Lower half of a drone's slide-in battery case, 100,000 a year. Datum: centre of the pack's front lower edge; y toward the tail, z up, in mm.

- Cell: 18 × 11 × 54, 24 g, from y 10.2.
- Charge board: 18 × 12 × 1, upright across the pack from y 4.8 to 5.8. Its micro-USB B socket faces down at y 3.5.
- Lid: joins at z 7.2, its inner walls 18.4 apart.
- Bay: 20.7 wide at its floor and 21.2 at its top; floor at z −0.1; stops at y 0. Two rails above the pack let it lift at most 0.2 off the floor. The sides are open near the tail, for fingers.
- Latch: a sprung tongue in the floor, with a window 6.6 wide from y 56.9 to 61.0. It must catch on its own as the pack slides in.
- Load: a backward bump at 1.5 m/s, stopped in 2 mm, throws the 30 g pack aft with 17 N.
- No ultrasonic welding.

ABS is stiff enough at 1 mm wall and takes solvent cement, which joins the lid since welding is out. The tray is injection moulded, 20.4 mm wide and 65.3 mm long.

A tooth 5 mm wide stands 1 mm below the floor. Its 30° ramp pushes the tongue down on the way in, and its square back then holds. It ends at y 60.7, which leaves 0.3 mm in the window, so the pack latches even with moulding tolerances. With at least 0.8 mm engaged, 17 N gives 17/(5 × 0.8) = 4.25 MPa on its back.

Ribs form a 1.2 mm slot for the charge board, and the floor has an opening of 8.6 × 3.5 mm for its socket. Four tabs rise 1.5 mm above the joint and locate the lid. Near the tail, two small ribs on each side stand out 0.35 mm, so that fingers can pull the pack.

CAD program (CadQuery, mm):

```python
"""Battery tray. The brief's datum lies at x 0, y -19.1, z 3.7 here."""

import math
import cadquery as cq

DRAFT = 1.0
TOOTH_Y, TOOTH_W, TOOTH_L, TOOTH_H = 41.6, 5, 3.2, 1
GRIP_RIBS, GRIP_W, GRIP_H = (42.2, 44), 1, 0.35
PACK_HALF, PACK_FRONT, PACK_END, PACK_WALL = 10.2, -19.1, 46.2, 1.0
PACK_BOTTOM = 3.7
PACK_SPLIT = 10.9
CELL_Y = -8.9
CHARGER_Y = -13.3
CHARGER_T = 1.0
USB_Y = CHARGER_Y - CHARGER_T - 1.3
USB_SLOT = (8.6, 3.5)


def block(x0, x1, y0, y1, z0, z1, taper):
    """A rib, pad or pocket of these sizes at z0 that narrows toward z1."""
    inset = abs(z1 - z0) * math.tan(math.radians(taper))
    return (
        cq.Workplane("XY", origin=((x0 + x1) / 2, (y0 + y1) / 2, z0))
        .rect(x1 - x0, y1 - y0)
        .workplane(offset=z1 - z0)
        .rect(x1 - x0 - 2 * inset, y1 - y0 - 2 * inset)
        .loft(ruled=True)
    )


def both(shape):
    return shape.mirror("YZ", union=True)


def pack_half(wall=0.0):
    """The case from its split down to its bottom; with a wall, its hollow."""
    return (
        block(wall - PACK_HALF, PACK_HALF - wall, PACK_FRONT + wall, PACK_END - wall, PACK_SPLIT + wall, PACK_BOTTOM + wall, 0.5)
        .edges("not >Z")
        .fillet(1.7 - wall)
    )


def pack_case():
    """A half of the case, with the slots for the charge board."""
    case = pack_half().cut(pack_half(PACK_WALL))
    for y in (CHARGER_Y - CHARGER_T - 1.1, CHARGER_Y + 0.1):
        rib = block(PACK_HALF - 1.9, PACK_HALF, y, y + 1, PACK_BOTTOM, PACK_SPLIT - 2, 0.5)
        case = case.union(both(rib.intersect(pack_half(PACK_WALL / 2))))
    return case


def make_battery_tray():
    usb_slot = (
        cq.Workplane("XY", origin=(0, USB_Y, PACK_BOTTOM))
        .box(*USB_SLOT, PACK_WALL, centered=(True, True, False))
        .edges("|Z")
        .fillet(0.4)
    )
    tray = pack_case().cut(usb_slot)

    # the tooth that the latch holds: a ramp of 30 degrees going in, and a square back
    tip = PACK_BOTTOM - TOOTH_H
    tooth = (
        cq.Workplane("YZ")
        .polyline([
            (TOOTH_Y, PACK_BOTTOM),
            (TOOTH_Y - TOOTH_L, PACK_BOTTOM),
            (TOOTH_Y - TOOTH_L + TOOTH_H / math.tan(math.radians(30)), tip),
            (TOOTH_Y, tip),
        ])
        .close()
        .extrude(TOOTH_W / 2, both=True)
    )
    tray = tray.union(tooth)

    for y in GRIP_RIBS:  # ribs to pull it by
        tray = tray.union(both(block(PACK_HALF - 0.5, PACK_HALF + GRIP_H, y - GRIP_W / 2, y + GRIP_W / 2, PACK_SPLIT, PACK_BOTTOM + 2, DRAFT)))

    inside = PACK_HALF - PACK_WALL
    for y in (PACK_FRONT + 1.7, CELL_Y - 2):  # tabs that locate the lid
        root = block(inside - 1.2, inside + 0.3, y - 0.1, y + 1.3, PACK_BOTTOM + PACK_WALL / 2, PACK_SPLIT, 0.5)
        tray = tray.union(both(root.intersect(pack_half(PACK_WALL / 2))))
        tray = tray.union(both(block(inside - 1.1, inside - 0.05, y, y + 1.2, PACK_SPLIT, PACK_SPLIT + 1.5, 3)))
    return tray


result = make_battery_tray()
```
